- Ends the tube that joins a rover's axle beam to its pivot, and makes that joint removable.
- The tube is 6061 aluminium, 55 mm outside and 45 mm inside.
- On the other side lies a flat bar with a 25 mm bore. A shaft's 24.95 mm pilot comes through it and stands 6 mm proud.
- Six M6 screws on a 70 mm circle come through the same bar and reach 9 mm beyond it.
- Worst load: 895 N·m of bending when a wheel hits a post.
- The face must be square to the axle beam's end faces.
- Two a year, outdoors.

The tube is weldable, so I weld the flange to it and use the same alloy, 6061-T6. A 44.6 mm spigot, 4 mm long, centres it in the tube.

At 86 mm diameter there is a ledge round the tube for the weld and metal outside the screws. Bending makes the joint tip about the flange's edge, and the farthest screw then pulls 895 N·m × 78 / 14,769 mm² = 4.7 kN. The flange is 10 mm thick, so the screws' full 9 mm is in thread.

The 25 mm bore runs right through. It takes the shaft's pilot and lets gas out of the tube during welding. The blank is turned with stock on its face. Facing, reaming and tapping follow the welding, which would pull a finished face out of square.

CAD program (CadQuery, mm):

```python
"""Spine flange."""

import cadquery as cq

BREAK = 0.5  # lead-in on turned edges
SPINE_D = 55
SPINE_WALL = 5
SPINE_FLANGE_D = 86
SPINE_FLANGE_T = 10
SPINE_PCD = 70
SPINE_PILOT = 25
SPINE_PLUG_D, SPINE_PLUG_T = SPINE_D - 2 * SPINE_WALL - 0.4, 4

flange = (  # its spigot centres it in the spine
    cq.Workplane("XY")
    .circle(SPINE_FLANGE_D / 2)
    .extrude(SPINE_FLANGE_T)
    .faces("<Z")
    .workplane(origin=(0, 0, 0))
    .circle(SPINE_PLUG_D / 2)
    .extrude(SPINE_PLUG_T)
    .faces("<Z")
    .edges()
    .chamfer(BREAK)
    .faces(">Z")
    .workplane(origin=(0, 0, 0))
    .hole(SPINE_PILOT)
    .faces(">Z")
    .workplane(origin=(0, 0, 0))
    .polarArray(SPINE_PCD / 2, 0, 360, 6)
    .hole(6)
)

result = flange
```
